Inside each shock of a racing truck a piston is dragged through silicone oil, and the oil's way past it gives the damping. Design that piston.

It works in a smooth aluminium bore of 12 mm. The shaft is 3 mm in diameter and ends in an M2 stud 4.7 mm long. On the stud go a steel washer (5 mm outside, 2.2 inside, 0.3 thick) against the shoulder, the piston, and a locknut 2.2 mm high. At full compression 2.5 mm of bore is left for the piston. At full extension it stops against the flat floor of the bore, which has a 5 mm hole in the middle.

A landing pushes the shaft up with as much as 180 N. Drivers will swap pistons to tune the damping, so flow should depend on features that are easy to repeat. 12,000 a year, four per truck.

Damping should come from drilled-size holes, not from the gap round the edge, which varies with the bore. At 11.8 mm the piston has 0.1 mm of gap all round. For thick oil, flow goes with d⁴ in a hole and with the cube of a gap: two 1.7 mm holes pass over 100 times what the gap does. They lie 4 mm from the axis, clear of washer and nut.

Acetal slides well on anodised aluminium and moulds accurately, holes included.

The washer matters. The bare shaft shoulder would press 180 N onto 3.3 mm², or 55 MPa, close to acetal's yield. Under the washer it is 11 MPa. A recess 5.2 mm wide and 0.3 mm deep sinks the washer flush, so the plastic face meets the floor.

The thickness is 2.3 mm, inside the 2.5 mm of bore. With the washer sunk, the nut still gets its full height of thread on the stud.

CAD program (OpenSCAD, mm):

```openscad
// Piston, drawn upside down: z = 0 is the upper face, where the nut sits, and z runs down the shaft to the washer's recess.

$fn = 96;

SIDES = [-1, 1];  // one hole toward -y, one toward +y
PISTON_D = 11.8;
PISTON_T = 2.3;
PISTON_WASHER = [5, 2.2, 0.3];  // seat, bore, sunk
PISTON_HOLES = 4;  // from the axis to the middle of each hole
PISTON_HOLE_D = 1.7;

eps = 0.01;

module piston() {
    seat = PISTON_WASHER[0];
    bore = PISTON_WASHER[1];
    sunk = PISTON_WASHER[2];

    difference() {
        cylinder(d = PISTON_D, h = PISTON_T);

        translate([0, 0, -eps])
            cylinder(d = bore, h = PISTON_T + 2 * eps);
        translate([0, 0, PISTON_T - sunk])
            cylinder(d = seat + 0.2, h = sunk + eps);

        for (s = SIDES)
            translate([0, PISTON_HOLES * s, -eps])
                cylinder(d = PISTON_HOLE_D, h = PISTON_T + 2 * eps);
    }
}

piston();
```
